A glue robot's air controls sit in a box 50 mm wide, 145 mm deep and 230 mm high, and this piece carries them all, while a 1.5 mm cover closes the left side, top and bottom with M3 screws 13 mm right of the middle, 25 and 120 mm behind the front. In mm from middle and underside, the front takes a gauge (36 thread, 190 up), a needle valve (10, at -10, 151.5 up), an outlet (12, at 12, 151.5 up), a regulator (30, 117 up) and two switches (cut-out 19.2 × 13, 20 and 44 up). The back takes a filter (12, 190 up) and a 12 grommet hole 22 up; the right side takes M3 feet 24 and 121 behind the front, 28 and 202 up, and a valve on M3 screws at 75.5 and 110.5, 62 up. Fittings weigh 0.6 kg; 300 a year.

With the cover off, every fitting should be open to a spanner. So front, right side and back are one U of 1.5 mm steel, and the whole left side stays free. Nothing has to be unplugged to get in.

Short flanges at top and bottom, 19 mm wide, bend in from the right side and receive the cover. They sit 1.5 mm inside the box's outline, so the cover's sheet lies flush over them. Front and back stop 2 mm short of the left, top and bottom outline for the same reason. Cut-outs at the corners keep the four bends from tearing into each other.

The gauge's hole, 36.2 mm, is the tightest: it leaves 4.9 mm to the free edge and 3.9 mm of flat before the bend.

A 1.5 mm sheet is too thin for M3 threads, so feet, valve and cover screws get 4.2 mm holes for pressed-in nuts.

The model, in CadQuery:

```python
"""Box tray."""

import cadquery as cq

SHEET_T = 1.5
BOX = (50, 145, 230)
GAUGE_Z, PORT_Z, VACUUM_X, OUTLET_X, REGULATOR_Z, BOX_ROCKER_ZS = 190, 151.5, -10, 12, 117, (20, 44)
BOX_ROCKER_CUT, FILTER_Z, BOX_LEAD_Z, VALVE_AT, VALVE_HOLES = (19.2, 13), 190, 22, (93, 53), 35
BOX_FEET = [(y, z) for y in (24, 121) for z in (28, 202)]
BOX_SCREWS = [(13, 25), (13, 120)]
GROMMET_D = 12
CLINCH_HOLE = {3: 4.2, 4: 5.4}


def half(size):
    return -size / 2, size / 2


BOX_SIDE, BEND_R = BOX[0] / 2, 2 * SHEET_T
VALVE_SCREWS = [(VALVE_AT[0] + y, VALVE_AT[1] + 9) for y in half(VALVE_HOLES)]

inner, low, high, flange = SHEET_T + 0.5 - BOX_SIDE, SHEET_T, BOX[2] - SHEET_T, (12, BOX[1] - 12)

tray = (
    cq.Workplane("XY", origin=(inner, 0, low + 0.5))
    .box(BOX_SIDE - inner, BOX[1], high - low - 1, centered=False)
    .edges("|Z and >X")
    .fillet(BEND_R)
    .faces("<X or |Z")
    .shell(-SHEET_T)
)

for z0, z1 in ((0, low + 4.5), (high - 4.5, BOX[2])):  # bend reliefs
    tray = tray.cut(
        cq.Workplane("XY", origin=(BOX_SIDE - SHEET_T, flange[0] - 2, z0))
        .box(SHEET_T, flange[1] - flange[0] + 4, z1 - z0, centered=False)
    )

flanges = (
    cq.Workplane("XY", origin=(6, flange[0], low))
    .box(BOX_SIDE - 6, flange[1] - flange[0], high - low, centered=False)
    .edges("|Y and >X")
    .fillet(BEND_R)
    .faces("<X or |Y")
    .shell(-SHEET_T)
)
tray = tray.union(flanges)

front = cq.Workplane("XZ")
for x, z, d in ((0, GAUGE_Z, 36.2), (VACUUM_X, PORT_Z, 10.2), (OUTLET_X, PORT_Z, 12.2), (0, REGULATOR_Z, 30.2)):
    tray = tray.copyWorkplane(front).pushPoints([(x, z)]).hole(d, SHEET_T)
tray = (
    tray.copyWorkplane(front)
    .pushPoints([(0, z) for z in BOX_ROCKER_ZS])
    .rect(*BOX_ROCKER_CUT)
    .cutBlind(-SHEET_T)
)

back = cq.Workplane("XZ", origin=(0, BOX[1] - SHEET_T, 0))
for z, d in ((FILTER_Z, 12.2), (BOX_LEAD_Z, GROMMET_D)):
    tray = tray.copyWorkplane(back).pushPoints([(0, z)]).hole(d, SHEET_T)

tray = (
    tray.copyWorkplane(cq.Workplane("YZ", origin=(BOX_SIDE, 0, 0)))
    .pushPoints(BOX_FEET + VALVE_SCREWS)
    .hole(CLINCH_HOLE[3], SHEET_T)
    .copyWorkplane(cq.Workplane("XY", origin=(0, 0, high)))
    .pushPoints(BOX_SCREWS)
    .hole(CLINCH_HOLE[3], high - low)
)

result = tray
```
